- Seals a motor's rear cover to the flat end of its housing against dust and splashing water, at up to about 100 °C.
- Datum: motor axis, x across, y up.
- The cover has a rebate 0.8 mm deep. Its outline is an octagon: flats 39 mm from the axis, diagonals 48.75 mm, corners rounded 8 mm. Outside it a metal lip meets the housing's four sides.
- The cover's opening reaches 37 mm to the sides and bottom, 36.5 mm to the top. Corner bosses reach in to 24 mm from both centre lines, the upper two to x 22.7. They are hollow round their screws: each has a 9 mm core, open at the mouth, centred at (±30.2, ±30.2).
- Two ribs, 4.4 mm wide at x ±5.1, come down from the top to y 31.4.
- Housing end: bore 72 mm across, corners cut back 10 mm; ears lying on it reach 36.5 mm to the sides and bottom.
- M3 screws at (±29, ±29).
- 6,000 a year.

The joint is flat and the outline irregular, so the gasket is cut from sheet on a steel-rule die. FKM stands the warmth of the motor.

Sheet 1 mm thick in a 0.8 mm rebate is squeezed by a fifth when the lip touches. The outside is 0.1 mm smaller than the rebate, so it drops in. On the inside the strip reaches 0.2 mm past the edge of the cover's land, so the land stays covered even if the gasket lies to one side.

The strip is 2.1 mm wide along the sides and bottom. It widens over the corner bosses, where 3.4 mm holes pass the screws. The bosses are hollow and the housing's corners are cut back, so the seal there runs inside the screws, on a rim of the boss 1.7 mm wide at its narrowest. The two ribs are left uncovered: most of their length faces the open housing bore, with nothing to press against.

The part in CadQuery (millimetres):

```python
"""Cover gasket."""

from math import sqrt
import cadquery as cq

BODY_W = 80
REAR_THREAD = 3
CLEARANCE = {2.5: 2.7, 3: 3.4, 4: 4.5}
COVER_SCREWS = (58, 58)
GASKET_T, GASKET_PLAY = 1, 0.1
COVER_LIP = 1
REBATE_R = 8
COVER_CORNER_D = 100.5
COVER_WALL, COVER_ROOF, COVER_BOSS_R, COVER_ROOM_R = 3, 3.5, 5, 4
COVER_RIB_W, COVER_RIB_R = 4.4, 2
CONNECTOR_X = 15
BASE_SCREWS = 19.8


def outline(points):
    """A closed sketch through points; the third number rounds that corner."""
    flat = [p[:2] for p in points]
    sketch = cq.Sketch().polygon(flat + flat[:1])
    for x, y, r in points:
        sketch = sketch.reset().vertices(cq.selectors.NearestToPointSelector((x, y, 0))).fillet(r)
    return sketch.reset()


def cover_room(inset=0.0):
    """The inside of the cover, inset from its mouth: it leaves a boss in each corner."""
    side, top, boss = BODY_W / 2 - COVER_WALL - inset, BODY_W / 2 - COVER_ROOF - inset, COVER_SCREWS[0] / 2 - COVER_BOSS_R - inset
    hollow, bulge, root = COVER_ROOM_R - inset, COVER_BOSS_R + inset, COVER_RIB_R - inset
    half = COVER_RIB_W / 2 + inset
    cheek = CONNECTOR_X + BASE_SCREWS / 2 - half
    right = [(boss, -side, hollow), (boss, -boss, bulge), (side, -boss, hollow), (side, boss, hollow), (cheek, boss, bulge), (cheek, top, root)]
    return right + [(-x, y, r) for x, y, r in reversed(right)]


def rebate_outline(inset=0.0):
    """An octagon inside the lip of the cover's mouth."""
    half, diagonal = BODY_W / 2 - COVER_LIP - inset, COVER_CORNER_D / 2 - 1.5 * COVER_LIP - inset
    flat = round(diagonal * sqrt(2) - half, 2)
    return [(x * c - y * s, x * s + y * c, REBATE_R - inset) for c, s in ((1, 0), (0, 1), (-1, 0), (0, -1)) for x, y in ((half, flat), (flat, half))]


def gasket_outline():
    return rebate_outline(GASKET_PLAY)


def gasket_window():
    return cover_room(2 * GASKET_PLAY)


def make_gasket():
    window = cq.Workplane("XY").placeSketch(outline(gasket_window())).extrude(GASKET_T)
    return (
        cq.Workplane("XY")
        .placeSketch(outline(gasket_outline()))
        .extrude(GASKET_T)
        .cut(window)
        .faces(">Z")
        .workplane(origin=(0, 0, GASKET_T))
        .rarray(*COVER_SCREWS, 2, 2)
        .hole(CLEARANCE[REAR_THREAD])
    )


result = make_gasket()
```
